Fixed magnetic core of a small solenoid valve, 1,000 a year. It closes the top of the valve's gas tube, attracts the moving plunger below it and holds the coil.

With heights measured up from the face that attracts the plunger:
- the tube is 316L, 10 mm bore and 12 mm outside, and ends at 7 mm; the closure must hold helium at 10.3 bar and is never undone;
- the plunger is 9.8 mm across, and its spring pushes on the lower face with up to 10 N;
- the coil slides on from above and has a 12.2 mm bore;
- the coil's steel yoke has a top plate 2 mm thick with a 6.4 mm hole, its underside at 16.8 mm; it must touch the core metal to metal;
- a thin M6 nut, 3.2 mm high, holds the coil down;
- coil power is 3 W, so no magnetic gap can be wasted.

Every air gap costs pull, and 3 W leaves little to spare. The core is therefore one solid piece of ferritic 430 steel from the plunger's face to the yoke.

Its lower 7 mm is 9.95 mm across and plugs the tube. Above that it grows to the tube's own 12 mm, so the coil slides over both. A 0.6 mm bevel where the 12 mm part meets the tube makes room for a weld, which is then dressed flush. Gas at 10.3 bar pushes up with only 81 N.

The 12 mm part ends in a shoulder at 16.8 mm, and the nut clamps the yoke's plate onto it, iron to iron. An undercut 2 mm long fills the plate's thickness, so the M6 thread starts where the nut does and runs to 23 mm.

The piece is round throughout and is turned from bar, then electropolished because its lower end meets the gas.

The part in CadQuery (millimetres):

```python
"""Pole."""

import cadquery as cq

EDGE, LEAD = 0.3, 0.6  # edge break, weld bevel
FIT = 0.05
STROKE = 0.5
BASE_H = 30
ORIFICE_H = 3.5
ORIFICE_Z = BASE_H - 5
CORE_TUBE = (12, 26)
CORE_BORE = 10
PLUNGER_Z = ORIFICE_Z + ORIFICE_H
PLUNGER_H = 20
POLE_Z = PLUNGER_Z + PLUNGER_H + STROKE
POLE_IN, POLE_SHOULDER = BASE_H + CORE_TUBE[1] - POLE_Z, 16.8
THREAD_D, THREAD_PITCH = 6, 1
THREAD_START, THREAD_END = POLE_SHOULDER + 2, 23
RELIEF_D = THREAD_D - 1.6 * THREAD_PITCH  # DIN 76

result = (
    cq.Workplane("XY", origin=(0, 0, POLE_IN))
    .circle(CORE_TUBE[0] / 2)
    .extrude(POLE_SHOULDER - POLE_IN)
    .faces("<Z").edges().chamfer(LEAD)
    .faces("<Z").workplane()
    .circle((CORE_BORE - FIT) / 2)
    .extrude(POLE_IN)
    .faces(">Z").workplane()
    .circle(RELIEF_D / 2)
    .extrude(THREAD_START - POLE_SHOULDER)
    .faces(">Z").workplane()
    .circle(THREAD_D / 2)
    .extrude(THREAD_END - THREAD_START)
    .faces("<Z or >Z").edges().chamfer(EDGE)
)
```
